A lift carriage has to be fixed to one strand of its toothed belt, without slip, at any point of the belt. The belt is HTD 5M, 20 mm wide, with teeth 2.06 mm high at 5 mm pitch; each tooth bears about 74 N, and the lift pulls with up to 1,000 N. Take the toothed face of the belt and the middle of its width as datum. The carriage's flat front lies 16 mm behind the belt's middle and takes four M4 screws, driven from the front, 7.8 mm inside the toothed face at heights ±10 and ±30. The other strand runs 46.6 mm away. A separate keeper, screwed on from outside, presses on the belt's back with eight M3 screws. The robot works in dusty halls, and 400 jaws are needed each year.

1,000 N over 74 N a tooth asks for at least 14 teeth. I take 16, which bear about 1,180 N, so the jaw is 84 mm high. Its ends lie at ±42 mm, while the next teeth, centred at ±42.5, begin at ±41: a plain end would stand 1 mm in a tooth, and the belt couldn't lie down there. So the same groove is cut at ±42.5 too, and runs out through each end. I count on no pull from these two.

Each tooth gets its own groove, 3.2 mm wide and 2.2 deep with a rounded floor. The tooth, 2.06 high, doesn't bottom, and pulls on its flank. Eased mouths spare the tooth's root. The grooves run straight across, so a cutter makes them in 6061 bar; friction on a smooth clamp would depend on dust and on screw torque.

The body is 15 mm thick, well clear of the other strand, and 32 mm wide, so that it reaches from the belt to the carriage. The keeper's M3 threads lie 12.8 mm from the middle, outside the 20 mm belt. They sit at the first, fifth, twelfth and last of the 16 full grooves, where they miss the four carriage screws that cross behind them. Those have heads sunk 4.2 mm into the front.

The part in build123d (millimetres):

```python
"""Belt jaw. A clamp plate with a groove for each of 16 teeth, which bear 1180 N. An open groove at each end clears the next tooth. It is screwed to the carriage."""

from build123d import *

SLOT_Y = 384
BELT_PITCH = 5
BELT_Y = 364
PULLEY_R = 23.3
JAW_W, JAW_H, JAW_SCREW_X, JAW_SCREW_Z, JAW_SINK, JAW_GROOVES = 15, 84, 15.5, (10, 30), 4.2, 16
JAW_GROOVE_W, JAW_GROOVE_DEPTH, JAW_GROOVE_R, JAW_GROOVE_EASE = 3.2, 2.2, 1.5, 0.45  # HTD 5M: the tooth is 2.06 high, R1.49, with root fillets of R0.43
KEEPER_SCREW_Y = 12.8
KEEPER_GROOVES = (0, 4, 11, 15)
CARRIAGE_T = 8
PITCH = {3: 0.5, 4: 0.7, 5: 0.8, 6: 1.0, 8: 1.25}
CLEAR = {3: 3.4, 4: 4.5, 5: 5.5, 6: 6.6, 8: 9}
X, Y, Z = Vector(1, 0, 0), Vector(0, 1, 0), Vector(0, 0, 1)
SIDES = (-1, 1)
ADD = Mode.ADD
CUT = Mode.SUBTRACT
SECTION = {"x": Plane.YZ, "y": Plane.XZ, "z": Plane.XY}


def outline(corners, plane=Plane.XY):
    """A sketch from corners (u, v) or (u, v, radius)."""
    with BuildSketch(mode=Mode.PRIVATE) as sketch:
        Polygon(*[c[:2] for c in corners], align=None)
        for u, v, radius in (c for c in corners if len(c) > 2 and c[2]):
            fillet(sketch.vertices().sort_by_distance((u, v, 0))[0], radius)
    return plane * sketch.sketch


def both_sides(half):
    """An outline that is symmetric about u = 0, from its right half."""
    return [*half, *[(-c[0], *c[1:]) for c in reversed(half)]]


def prism(axis, corners, start, end, mode=ADD):
    """Extrudes an outline along x (corners in y, z), y (x, z) or z (x, y)."""
    way = {"x": X, "y": Y, "z": Z}[axis]
    extrude(outline(corners, SECTION[axis]).moved(Location(way * start)), amount=end - start, dir=way, mode=mode)


def block(x0, x1, y0, y1, z0, z1, mode=ADD):
    with Locations(((x0 + x1) / 2, (y0 + y1) / 2, (z0 + z1) / 2)):
        Box(abs(x1 - x0), abs(y1 - y0), abs(z1 - z0), mode=mode)


def turned(profile, mode=ADD):
    """Revolves (diameter, z) corners about z."""
    revolve(outline([(c[0] / 2, *c[1:]) for c in profile], Plane.XZ), Axis.Z, mode=mode)


def bores(points, way, profile):
    """Cuts the same stepped hole, (diameter, depth) from its mouth on, at each point."""
    with BuildPart(mode=Mode.PRIVATE) as tool:
        turned([(0, profile[0][1]), *profile, *([(0, profile[-1][1])] if profile[-1][0] else [])])
    add([Plane(p, z_dir=way).location * tool.part for p in points], mode=CUT)


def tapped(points, way, m, depth):
    """Blind threads, with the tap drill three pitches deeper."""
    core, deep = m - PITCH[m], depth + 3 * PITCH[m]
    bores(points, way, [(m, 0), (m, depth), (core, depth), (core, deep), (0, deep + 0.3 * core)])


def counterbored(points, way, m, sink, depth):
    bores(points, way, [(2 * m, 0), (2 * m, sink), (CLEAR[m], sink), (CLEAR[m], depth)])


CARRIAGE_Y = (SLOT_Y - CARRIAGE_T / 2, SLOT_Y + CARRIAGE_T / 2)
JAW_X, JAW_L = PULLEY_R, 2 * (CARRIAGE_Y[0] - BELT_Y)  # its toothed face lies against the inside of the right strand
JAW_HOLES = [(JAW_SCREW_X - JAW_X, k * z) for z in JAW_SCREW_Z for k in SIDES]
JAW_TEETH = [(k - (JAW_GROOVES - 1) / 2) * BELT_PITCH for k in range(JAW_GROOVES)]
JAW_END_TEETH = [s * (JAW_GROOVES + 1) / 2 * BELT_PITCH for s in SIDES]  # the next teeth reach 1 over the jaw's ends
KEEPER_HOLES = [(0, s * KEEPER_SCREW_Y, JAW_TEETH[k]) for k in KEEPER_GROOVES for s in SIDES]

flank, mouth = JAW_GROOVE_W / 2, JAW_GROOVE_W / 2 + JAW_GROOVE_EASE
groove = both_sides([(mouth, 0), (flank, -JAW_GROOVE_EASE), (flank, -JAW_GROOVE_DEPTH, JAW_GROOVE_R)])
with BuildPart() as part:
    block(-JAW_W, 0, -JAW_L / 2, JAW_L / 2, -JAW_H / 2, JAW_H / 2)
    for z in JAW_TEETH + JAW_END_TEETH:
        prism("y", [(c[1], z + c[0], *c[2:]) for c in groove], -JAW_L / 2, JAW_L / 2, CUT)
    tapped(KEEPER_HOLES, -X, 3, 11)
    counterbored([(x, -JAW_L / 2, z) for x, z in JAW_HOLES], Y, 4, JAW_SINK, JAW_L)

result = part.part
```
